We need the cover over the service opening at the back of a welding robot's elbow: light, hard to ignite, and off in a minute to change a battery.

It seats on a flat rubber seal. Datum lies on that seat, midway across and 81 mm above the opening's lower edge; sizes run across and up from it. Six M5 threads, 10 mm deep below the seal, lie at (±70, −80), (±70, 30) and (±30, 71). The opening is 120 mm wide, from −81 to +59.

Under the cover lie a plate 152 mm wide, from −58 to +6 and 2 mm above the seat, and a battery. The battery stands 31 mm above the seat at −38, between −10 and +40 across, and its lead needs some room too.

The seat leans 17° from the vertical; the cover's back is to stand upright. Spatter and dust strike it. Yearly need: 300.

Spatter asks for a flame-retardant plastic, so I use PC-ABS V0, injection moulded with a 3 mm back and sides of 2.2 to about 4 mm, thinnest where the sloping top's corners meet the seal. At 300 a year the tool must stay simple: two plates that part at the rim, with no slides.

So every wall leans inward from the rim. The outline shrinks from 168 × 180 mm at the seat to 132 × 165 mm at the back, and even the steepest side, at the bottom, has nearly 3° of draft. The back's edges are rounded to 6 mm.

With the back upright, the depth runs from 18 mm at the top to 66 mm at the bottom. Over the battery that leaves about 14 mm for its lead.

Each screw sits at the foot of a tapered well, 10 mm wide at its bottom, on 4 mm of plastic. The screws stay short, and the bosses round the wells stand directly on the seal.

The part in CadQuery (millimetres):

```python
"""Rear cover."""

import math
import cadquery as cq


def rear(x):
    return cq.Location(cq.Plane((x, 0, 0), (0, -1, 0), (-1, 0, 0)))


def taut(plane, circles):
    """The outline of a band drawn anticlockwise round circles (u, v, radius); a negative radius presses it inward."""
    pairs = list(zip(circles, [*circles[1:], circles[0]]))
    ways = [math.atan2(b[1] - a[1], b[0] - a[0]) + math.asin((a[2] - b[2]) / math.dist(a[:2], b[:2])) for a, b in pairs]

    def on(circle, way):
        return circle[0] + circle[2] * math.sin(way), circle[1] - circle[2] * math.cos(way)

    outline = plane.moveTo(*on(circles[0], ways[-1]))
    for k, (a, b) in enumerate(pairs):
        wrap = (ways[k] - ways[k - 1]) % math.copysign(math.tau, a[2])
        outline = outline.threePointArc(on(a, ways[k] - wrap / 2), on(a, ways[k])).lineTo(*on(b, ways[k]))
    return outline.close().val()


def turned(profile, places):
    """The profile of (diameter, z) revolved about the z axis, at each of the places."""
    points = [(d / 2, z) for d, z in profile]
    body = cq.Workplane("XZ").polyline(points).close().revolve(360, (0, 0, 0), (0, 1, 0)).val()
    return cq.Workplane("XY").pushPoints(places).eachpoint(lambda place: body.moved(place))


CLEARANCE = {3: 3.4, 4: 4.5, 5: 5.5, 6: 6.6, 8: 9, 10: 11, 12: 13.5}
BACK_LEAN = 17
BACK = cq.Location(cq.Vector(-127, 0, 165), cq.Vector(0, 1, 0), -BACK_LEAN) * rear(0)
COVER_BOLTS = [(side * u, v) for side in (1, -1) for u, v in ((70, -80), (70, 30), (30, 71))]
COVER_WALL, COVER_SEAT, COVER_X = 3, 4, -163
COVER_RIM = [(68, -80, 16), (46, 46, 38), (-46, 46, 38), (-68, -80, 16)]
COVER_BACK = [(44, 79, 22), (38, 194, 28), (-38, 194, 28), (-44, 79, 22)]
COVER_BOSS = [(0, 0), (15, 0), (18, 80), (0, 80)]
COVER_WELL = [(0, 0), (CLEARANCE[5], 0), (CLEARANCE[5] + 0.2, COVER_SEAT), (10, COVER_SEAT), (13, 80), (0, 80)]


def cover_wedge(wall=0):
    back = cq.Plane(BACK.inverse * rear(COVER_X))
    rim, crown = ([(u, v, r - 1.1 * wall) for u, v, r in circles] for circles in (COVER_RIM, COVER_BACK))
    outlines = [taut(cq.Workplane("XY"), rim), taut(cq.Workplane(back).workplane(offset=-wall), crown)]
    return (
        cq.Workplane(obj=cq.Solid.makeLoft(outlines, True))
        .faces(cq.selectors.DirectionMinMaxSelector(back.zDir, True))
        .edges()
        .fillet(6 - wall)
    )


def cover_room():
    return cover_wedge(COVER_WALL).cut(turned(COVER_BOSS, COVER_BOLTS))


result = cover_wedge().cut(cover_room()).cut(turned(COVER_WELL, COVER_BOLTS))
```
